At the hinge end of a 690 V fuse switch, this cover shields three live jaws and terminals and stops the open door. Datum: middle of the base's back, on the panel; y downward, z outward; poles at x 0, ±33.

1. Door hinge: y 69, z 30. Its fuse bodies sweep no nearer to the hinge than 42 mm; the 6 mm blades come as near as 29.7.
2. At 70° open, the door's end edge lands at y 90 to 92, z 48, over nearly the full width, with up to 1,090 N toward the panel.
3. Jaws: y 33.5 to 42.8, up to z 46.4; out of reach of a 12 mm test finger.
4. Base: floor z 10.3; ledges z 39, y 46 to 82; end y 83; side walls' inner faces |x| 51.2, with 4.4 mm snap holes at y 72, z 40.3. Its 2.4 mm partitions stand at x ±16.5, y 30.2 (above z 20, y 36) to 90, up to z 44; earthed M6 panel screws sit in its floor at x ±33, y 12.5.
5. The door's hooks enter at |x| 47 to 51 and need guiding.
6. Cables up to 95 mm² enter from below.
7. Yearly need: 60,000.

The door turns close by, so its sweep shapes this cover. The humps over the jaws peak at z 57.5, and their faces toward the fuses stay within 41.5 mm of the hinge, inside the 42 mm that the bodies sweep. The blades travel along the humps as they leave, so the slots run on to y 51. They are under 7 mm wide at the jaws, to hold off the finger.

A ridge at z 48, 93 mm long, takes the door's edge. Over a 2 mm land, 1,090 N is about 6 MPa. Two ribs inside the end cap lead the load down to the panel; if they carried all of it, their thin feet would see about 40 MPa.

Glass-filled flame-retardant PA6 suits both the stop and the snap arms, which bend 0.6 mm to enter the base's holes. It is injection moulded with one end slide. Bevels along the deck's outer edges lead the hooks in, and 1 mm slits let panels break out for the cables.

The model, in FreeCAD:

```python
"""Lower contact cover."""

import math

import FreeCAD as App
import Part
from FreeCAD import Vector

LENGTH, WIDTH, PITCH = 204, 106, 33
SIDE = WIDTH / 2
POLES = (-PITCH, 0, PITCH)
BARRIERS = (-PITCH / 2, PITCH / 2)
DRAFT, WALL, RIB, PLAY, BLEND = 0.6, 2, 1.6, 0.3, 0.5
SLOPE = math.tan(math.radians(DRAFT))
BLADE_Z = 27
JAW_Y = 33.5
JAW_L = 9.3
JAW_MID = JAW_Y + JAW_L / 2
BASE_END = 83
RIM = 45
INSIDE = 51.2
FLOOR_Z = 10.3
LEDGE_Y = (46, 82)
LEDGE_Z = 39
LATCH_Y, LATCH_Z, LATCH_D, LATCH_H, LATCH_DEPTH = 72, 40.3, 4.4, 1.6, 0.6
LEAD_IN = 15
CAP_END, DECK_END, DECK_X, HOOD_Y, HOOD_W, HOOD_WALL = 98, 93.5, 47.4, 28.6, 26, 1.3
LOWER_DECK = 47.5
RIDGE_Z = 48
HOOD_TOP = 66
HUMP_TOP = 57.5
SEAM = [(BASE_END, RIM), (BASE_END - 0.1, LEDGE_Z), (BASE_END + PLAY, 0)]
DECK_STEP = [(LEDGE_Y[0] - 1, FLOOR_Z), (LEDGE_Y[0] - 0.6, LEDGE_Z)]
TAB_X, TAB_Z = (47, 51), (5, 6.5)
BREAK_X, BREAK_ZS, BREAK_TOP, SLIT = 11.5, (4, 22, 33), 40.5, 1
DASH_ZS, DASH_X, BREAK_SHOULDER, GAS_PORT = (5.5, 13.5, 21.5, 29.5), 5.3, (8.8, 37), (9.8, 42)
SLOT_MOUTH, BLADE_SLOT, HOOD_SLIT_X, HOOD_SLIT_W, DECK_SLIT = 9.2, 7.2, 8.5, 3.8, (11.5, 55)
HOOD_FOOT, FIN_T, FIN_TIP, FIN_END, BARRIER_SLOT = 40, 2.2, 46.5, 40, (2, 23)
CHEEK_X, CHEEK_Y, CHEEK_FOOT, LINER_T = 5.6, JAW_Y - PLAY, BLADE_Z - 1 - RIB, 1.2
FACE = 76


def span(half, middle=0):
    return middle - half, middle + half


def pad(x, y, z, draft=DRAFT, blend=0):
    """A block over the spans x and y at z[0], which narrows by the draft toward z[1] and may be rounded there."""
    way = 1 if z[1] > z[0] else -1
    height = abs(z[1] - z[0])
    inset = height * math.tan(math.radians(draft))
    a, b = (x[1] - x[0]) / 2, (y[1] - y[0]) / 2
    # The wedge narrows along its own y, which is then turned to z
    block = Part.makeWedge(-a, 0, -b, inset - b, inset - a, a, height, b, b - inset, a - inset)
    if blend:
        block = block.makeFillet(blend, [e for e in block.Edges if e.CenterOfMass.y > 0.01])
    block.Placement = App.Placement(Vector(sum(x) / 2, sum(y) / 2, z[0]), App.Rotation(Vector(1, 0, 0), 90 * way))
    return block


def slab(outline, x, z=None):
    """A side outline over the span x; with z, its flanks narrow from z[0] toward z[1]."""
    points = [Vector(min(x), py, pz) for py, pz in outline]
    block = Part.Face(Part.makePolygon(points + points[:1])).extrude(Vector(abs(x[1] - x[0]), 0, 0))
    if z:
        block = block.common(pad(x, span(LENGTH), z))
    return block


def at_each(xs, shape):
    return [shape.translated(Vector(x, 0, 0)) for x in xs]


def both_sides(shape):
    # mirror() misplaces a shape that has a Placement of its own, a compound around it has none
    return [shape, *Part.makeCompound([shape]).mirror(Vector(0, 0, 0), Vector(1, 0, 0)).Solids]


def hood_front(z, behind=0):
    """A point of the contact cover's wall that faces the fuse links."""
    return HOOD_Y + behind + (z - FLOOR_Z) * SLOPE, z


LOWER = dict(deck=LOWER_DECK, slot_end=51, peak=(20.5, 58.5),
             brow=([(31.4, LOWER_DECK), hood_front(HOOD_FOOT)], [(32.3, LOWER_DECK - RIB), hood_front(HOOD_FOOT, HOOD_WALL)]),
             hood=[hood_front(HOOD_FOOT), (31.4, LOWER_DECK), (34.5, 53), (38.5, HUMP_TOP), (42, HUMP_TOP), (54, 46.5), (54, HOOD_FOOT)],
             room=[hood_front(HOOD_FOOT, HOOD_WALL), (32.3, LOWER_DECK - RIB), (35.6, 52), (39.2, HUMP_TOP - RIB), (41.4, HUMP_TOP - RIB), (55, 43.5), (55, HOOD_FOOT)],
             cheek=[(CHEEK_Y, 39.5), (34.7, 39.5), (34.8, 47), (40, 52), (49, 49), (52.5, 46), (52.8, HOOD_TOP)])


def shield_rooms(deck, brow, room, cheek, **_):
    """The inside of a contact cover: end cap, terminal room and hoods, less the cheeks that keep a finger from the jaws."""
    terminals = [hood_front(FLOOR_Z, HOOD_WALL), (DECK_END - RIB, FLOOR_Z), (DECK_END - WALL, deck - RIB), *brow[1]]
    rooms = slab(terminals, span(DECK_X - 1.5), (FLOOR_Z, HOOD_TOP))
    rooms = rooms.fuse(at_each(POLES, slab(room, span(HOOD_W / 2 - WALL), (HOOD_FOOT, HOOD_TOP)))).removeSplitter()
    cheeks = slab([(HOOD_Y, HOOD_TOP), (HOOD_Y, CHEEK_FOOT), (CHEEK_Y - 0.2, CHEEK_FOOT), *cheek], span(CHEEK_X), (HOOD_TOP, CHEEK_FOOT))
    return [pad(span(SIDE - 1.5), (LEDGE_Y[1], CAP_END - HOOD_WALL), (0, RIM - RIB), blend=BLEND), rooms.cut(at_each(POLES, cheeks))]


def hood_slits():
    """Air slits beside each jaw and in the side walls."""
    places = (-PITCH - HOOD_SLIT_X, -HOOD_SLIT_X, PITCH + HOOD_SLIT_X)
    return [*at_each(places, pad(span(HOOD_SLIT_W / 2), (HOOD_Y - 1, HOOD_Y + 4), (FLOOR_Z, RIM - RIB))),
            *both_sides(pad(span(2, DECK_X - 1), span(HOOD_SLIT_W / 2, JAW_MID), (FLOOR_Z, BLADE_Z + 6)))]


def blade_slots(slot_end, **_):
    """Slots that just pass the blades, flared at the mouth."""
    y = (HOOD_Y - 5, slot_end)
    mouth = pad(span(SLOT_MOUTH / 2), (0, CAP_END), (HOOD_TOP, LOWER_DECK), draft=4).common(pad(span(SLOT_MOUTH), y, (HOOD_TOP, HOOD_FOOT)))
    return at_each(POLES, pad(span(BLADE_SLOT / 2), y, (HOOD_TOP, BLADE_Z - 1)).fuse(mouth).removeSplitter())


def end_slot(x, z, width, height):
    """A cut through the end wall, centred on x and z."""
    return Part.makeBox(width, 2.5, height, Vector(x - width / 2, CAP_END - 2.5, z - height / 2))


def break_outs():
    """Perforations of the cable break-outs, gas openings and barrier slots in the end wall."""
    half = [end_slot(BREAK_X, z, SLIT, 6.5) for z in DASH_ZS]
    half += [end_slot(DASH_X, z, 8.6, SLIT) for z in BREAK_ZS]
    x, z = BREAK_SHOULDER
    half.append(end_slot(x, z, 6, SLIT).rotated(Vector(x, 0, z), Vector(0, 1, 0), 45))
    half.append(end_slot(*GAS_PORT, 4.4, 1.5))
    pole = both_sides(Part.makeCompound(half)) + [end_slot(0, BREAK_TOP, 9, SLIT)]
    cuts = [cut for shape in pole for cut in at_each(POLES, shape)]
    for width, height in (BARRIER_SLOT, (4, 3)):
        cuts += at_each(BARRIERS, end_slot(0, RIM - height / 2, width, height))
    return cuts


def contact_cover(kind, ridges):
    """The cover's main body with the given ridges: end cap, deck, hoods, floor liner, phase fins and snap arms."""
    start = BASE_END - 1
    narrow = SIDE - (CAP_END - start) * SLOPE
    cap = Part.makePolygon([Vector(-SIDE, start, 0), Vector(SIDE, start, 0), Vector(narrow, CAP_END, 0),
                            Vector(-narrow, CAP_END, 0), Vector(-SIDE, start, 0)])
    cover = Part.Face(cap).extrude(Vector(0, 0, RIM))
    cover = cover.common(slab([*SEAM, (LENGTH, 0), (LENGTH, RIM)], span(WIDTH)))
    deck = [hood_front(FLOOR_Z), *DECK_STEP, (DECK_END, LEDGE_Z), (DECK_END - 0.2, kind["deck"]), *kind["brow"][0]]
    cover = cover.fuse(slab(deck, span(DECK_X), (FLOOR_Z, HOOD_TOP))).removeSplitter()
    cover = cover.fuse(both_sides(pad(TAB_X, (CAP_END - 1, LENGTH / 2), TAB_Z, 0))).removeSplitter()
    cover = cover.fuse(ridges).removeSplitter()
    cover = cover.fuse(at_each(POLES, slab(kind["hood"], span(HOOD_W / 2), (HOOD_FOOT, HOOD_TOP)))).removeSplitter()
    # The liner lies between the links and the earthed panel screws
    cover = cover.fuse(pad(span(DECK_X), (PLAY / 2, HOOD_Y + 1), (FLOOR_Z, FLOOR_Z + LINER_T))).removeSplitter()
    fin = [(PLAY, FLOOR_Z), (HOOD_Y + 1, FLOOR_Z), (HOOD_Y + 1, HOOD_FOOT), (FIN_END, RIM), kind["peak"], (PLAY + 0.4, FIN_TIP)]
    cover = cover.fuse(at_each(BARRIERS, slab(fin, span(FIN_T / 2), (FLOOR_Z, FACE)))).removeSplitter()
    cover = cover.cut([*shield_rooms(**kind), *hood_slits(), *blade_slots(**kind), *break_outs()]).removeSplitter()
    # Ribs that lap the base's partitions, for creepage
    rib = pad((PITCH / 2 + 1.4, PITCH / 2 + 3.3), (HOOD_Y + 0.7, FIN_END), (kind["deck"] - 1, FLOOR_Z)).common(slab(deck, span(DECK_X)))
    cover = cover.fuse(both_sides(rib)).removeSplitter()
    # Snap arms, each with a lug that has a lead-in below
    (low, high), out = span(LATCH_H / 2, LATCH_Z), INSIDE - 0.25
    arm = [(LATCH_Y - 2, low), (BASE_END + 1, low), (BASE_END + 1, RIM - PLAY), (LATCH_Y + 3, low + 3.8), (LATCH_Y - 2, low + 2)]
    cover = cover.fuse(both_sides(slab(arm, (out - 1.2, out)))).removeSplitter()
    cover = cover.fuse(both_sides(pad((DECK_X - 1, SIDE - 1), (BASE_END, BASE_END + WALL), (RIM - 1, low)))).removeSplitter()
    y = span(LATCH_D / 2 - 0.5, LATCH_Y)
    lug = [Vector(px, y[0], pz) for px, pz in
           [(out, low), (INSIDE + LATCH_DEPTH, low + 1.1), (INSIDE + LATCH_DEPTH, high), (out, high), (out, low)]]
    lug = Part.Face(Part.makePolygon(lug)).extrude(Vector(0, y[1] - y[0], 0))
    return cover.fuse(both_sides(lug)).removeSplitter()


# The ridge stops the open door
stop = slab([(77.8, LEDGE_Z), (DECK_END, LEDGE_Z), (DECK_END, RIDGE_Z), (79.7, RIDGE_Z), (78, RIM + 0.5)], (DECK_X - 6, DECK_X), (FLOOR_Z, HOOD_TOP))
cover = contact_cover(LOWER, [pad(span(DECK_X - 1), (DECK_END - 5, DECK_END), (RIM - 0.5, RIDGE_Z), 0), *both_sides(stop)])
# Ribs lead the stop's load to the panel
cover = cover.fuse(both_sides(pad((DECK_X - WALL, DECK_X), (BASE_END + 1, CAP_END - 0.6), (RIM - 1, 0)))).removeSplitter()
# Bevelled edges lead the hooks in
cover = cover.cut(both_sides(pad((DECK_X - 1.3, SIDE), (HOOD_Y - 2, 79), (LOWER_DECK, RIM - 1), LEAD_IN))).removeSplitter()
slits = []
for pole in POLES:
    for x in span(DECK_SLIT[0], pole):
        slits.append(Part.makeCylinder(0.9, RIB, Vector(x, DECK_SLIT[1], LOWER_DECK - RIB)))
        slits.append(Part.makeBox(SLIT, 9, RIB, Vector(x - SLIT / 2, DECK_SLIT[1], LOWER_DECK - RIB)))
cover = cover.cut(slits).removeSplitter()

result = cover
Part.show(result)
```
